An obstacle sensor looks out through each end of a rail robot. This part holds the sensor in the end sheet and finishes the opening.

- End sheet: 2 mm thick, with a round-ended opening of 56.4 × 22.4 mm.
- Sensor: a round-ended nose of 36 × 16 mm stands 13 mm ahead of its flange. The flange is 56 × 22 mm and is held from behind by two 2.9 × 9.5 tapping screws, 23 mm each side of the middle.
- Two 12 mm eyes, sunk 1 mm in the nose's front, 10 mm each side of the middle, must see at least 60 degrees off axis from their centres.
- The eyes may not be the foremost surface, since the ends get knocked.
- Wet coal dust outside; 0 to 40 °C.
- 300 a year.

A stepped, hollow part at 300 a year doesn't pay for a mould, so I print it in PA12 powder. The nylon also takes tapping screws without inserts.

A sleeve of 56 × 22 passes the sheet with 0.4 mm of play and is 12 deep, so the sensor's nose ends 1 mm ahead of the sheet. A 3 mm flange of 62 × 28 covers the opening and leaves a ring about 2.8 wide for adhesive. Its front edge is rounded 1.2.

The nose passes a slot of 36.4 × 16.4. Round it the flange is sunk 1.5 mm, over 55 × 21. The eyes therefore lie 3 mm behind the front, yet their centres see 74 degrees upward: 10.5 mm sideways for 3 mm of depth.

Two 2.2 mm holes, 9 deep, take the screws. Nearly 4 mm of nylon stands on both sides of each, towards the nose and towards the sleeve's end.

CAD program (CadQuery, mm):

```python
"""Bezel."""

import cadquery as cq

BEZEL_L = 62
BEZEL_H = 28
SLEEVE_L, SLEEVE_H, SLEEVE_DEEP, RANGER_SCREW = 56, 22, 12, 23
RANGER_L = 36
RANGER_H = 16
SIDES = (-1, 1)

sleeve = cq.Workplane("XY").slot2D(SLEEVE_L, SLEEVE_H).extrude(-SLEEVE_DEEP)

bezel = (
    cq.Workplane("XY")
    .slot2D(BEZEL_L, BEZEL_H)
    .extrude(3)
    .faces(">Z")
    .edges()
    .fillet(1.2)
    .union(sleeve)
    .faces(">Z")
    .workplane(origin=(0, 0, 3))
    .slot2D(BEZEL_L - 7, BEZEL_H - 7)
    .cutBlind(-1.5)
    .faces(">Z")
    .workplane(origin=(0, 0, 3))
    .slot2D(RANGER_L + 0.4, RANGER_H + 0.4)
    .cutThruAll()
    .faces("<Z")
    .workplane(origin=(0, 0, -SLEEVE_DEEP))
    .pushPoints([(s * RANGER_SCREW, 0) for s in SIDES])
    .hole(2.2, 9)
)

result = bezel
```
